An arc chute on a DC contactor swings on a hinge. On its right wall sits this part, which spreads the field of a blowout core across the contacts. Datum: the hinge axis; y toward the contacts, z away from the panel.

- The wall's outer face, 39 mm from the middle, is flat where it backs the part. The wall is cut away round the core and below z 29.
- The core's end, 40 mm in diameter, faces it at y 73, z 29.
- The contacts meet at y 135, z 97; the arc then moves outward and needs the field to about z 170.
- The wall shields it from the arc. The wall's edge runs from y 127, z 29 to y 164, z 96; stay 8 mm inside it.
- Closed moulded bosses for 4.8 mm tapping screws: y 58, z 98 and y 118, z 160. Nothing may stand far out over the screws.
- The chute comes to rest through this part on a block, top at z −18, y 60 to 100.
- A 3 mm steel catch tab is welded across its front edge at y 32, from z 6 to 44.
- 2,000 a year.

Field, weld and stop all suit mild steel plate, here 6 mm S235. It is flat, so laser cutting finishes the outline.

The outline follows the field. It covers the core's whole end, reaches about 18 mm past the point where the contacts meet, and continues out to z 181 beside the arc's way. Its rear edge runs nearly parallel to the wall's edge, about 9 mm inside it at the closest, to keep the arc from reaching the steel round the wall.

The lower edge is straight at z −18 and lands on the block over about 18 mm when the chute comes down. The front edge is straight past z 44, which gives the catch tab a square seat for its weld.

Two 5.5 mm holes are countersunk to 9.6 mm, so the screw heads lie flush. The outer corners are rounded by up to 40 mm.

The part in build123d (millimetres):

```python
"""Pole plate, drawn flat; origin on the hinge axis, at the wall's outer face. x and y here are the brief's y and z; z points out from the wall."""

from build123d import *

CLEAR = {5: 5.5, 6: 6.6, 8: 9, 10: 11}  # clearance holes
CHANNEL_H = 38
BLOCK_H = 22
HINGE_Z = 78
POLE_T, POLE_FRONT, POLE_BOLTS, POLE_SINK = 6, 32, [(58, 98), (118, 160)], 9.6  # one plate, on the right
POLE_FOOT = CHANNEL_H + BLOCK_H - HINGE_Z  # it stands on the right block when the chute is down
TAB_Z = (6, 44)


def outline(*corners):
    """A polygon; a corner's third number is its radius."""
    with BuildSketch() as shape:
        Polygon(*[c[:2] for c in corners], align=None)
        for x, y, radius in (c for c in corners if len(c) == 3):
            fillet(shape.vertices().sort_by_distance((x, y, 0))[0], radius)
    face = shape.face()
    return face if face.normal_at().Z > 0 else -face


def pole_shape():
    return outline((POLE_FRONT, POLE_FOOT, 3), (87, POLE_FOOT, 12), (156, 100, 30), (156, 150, 25), (88, 192, 30), (44, 125, 40), (POLE_FRONT, TAB_Z[1] + 8, 40))


with BuildPart() as plate:
    with BuildSketch():
        add(pole_shape())
    extrude(amount=POLE_T)
    with Locations(*[(y, z, POLE_T) for y, z in POLE_BOLTS]):
        CounterSinkHole(CLEAR[5] / 2, POLE_SINK / 2, counter_sink_angle=90)

result = plate.part
```
